Job: the operating button of a pipette, pressed hundreds of times a day by the thumb, in the middle of a volume wheel.

Take heights from the handle's rim, on the column's axis. The button is guided in a fixed column whose bore is 4.46 mm at height 0 and 4.26 at its top, 10.45 up; the column's neck is 6 mm across. From below comes a stem with a 3 mm shoulder at height 4 and a peg above it, 1.9 mm across and 3 long, to which the button must be joined for good. A return spring, 9.2 mm outside and 8.5 inside, stands on a ring at height 8.05. The wheel leaves a round opening of 17.5 mm at its rim, 9.5 up, and 17.4 at its web, 7.4 up.

The switch closes fully after 0.55 mm. A hard thumb should then land on the column within another 0.1. Wiped with ethanol; 20,000 needed yearly.

The column's top fixes the main level. With the cap's underside at 11.1, it lands on the column after 0.65 mm, just past the switch's 0.55. Over that last 0.1 a hard push still bears on the closed switch, until switch and board have flexed that far; the column takes whatever comes beyond.

It is moulded in PC-ABS as a cap with a hollow shank. The shank is 3.9 to 4.1 mm across and runs down to height 4, so it is guided over most of the column's length. Its 2 mm bore takes the stem's peg, which is bonded in.

The cap is 17 mm across, 0.25 clear of the wheel's rim all round. Its skirt ends at 8.6: below the rim, so no gap shows, and 1.2 above the web, more than the travel. The spring bears on the flat underside. The top is dished 0.4 deep at 40 mm radius and its edge rounded at 2.4, to suit the thumb.

The model, in OpenSCAD:

```openscad
// Button.

$fn = 96;

STEM_D = 4;
WEB_Z = 6.4;
BUTTON_D = 17;
BUTTON_TOP = 12.5;
DISH_R = 40;
CEILING = BUTTON_TOP - 1.4;
SKIRT_Z = WEB_Z + 2.2;

r = BUTTON_D / 2;
EDGE_R = 2.4;                                // rounding of the top edge
DRAFT = atan(0.1 / (BUTTON_TOP - SKIRT_Z));  // lean of the outer wall
EDGE_STEPS = 24;

// Centre of the rounding, tangent to the top and to the leaning wall
edge_x = r - 0.1 - EDGE_R / tan((90 + DRAFT) / 2);
edge_z = BUTTON_TOP - EDGE_R;

module section() {
    difference() {
        polygon(concat(
            [
                [0, BUTTON_TOP],
                [0, CEILING],
                [0.95, CEILING],
                [1, 4],
                [STEM_D / 2 - 0.04, 4],
                [STEM_D / 2 + 0.04, CEILING],
                [r - 2.2, CEILING],
                [r - 1.2, CEILING - 1],
                [r - 1.15, SKIRT_Z],
                [r, SKIRT_Z]
            ],
            [
                for (i = [0 : EDGE_STEPS])
                    let (a = DRAFT + (90 - DRAFT) * i / EDGE_STEPS)
                    [edge_x + EDGE_R * cos(a), edge_z + EDGE_R * sin(a)]
            ]
        ));
        // Finger dish
        translate([0, BUTTON_TOP - 0.4 + DISH_R])
            circle(DISH_R, $fn = 720);
    }
}

rotate_extrude()
    section();
```
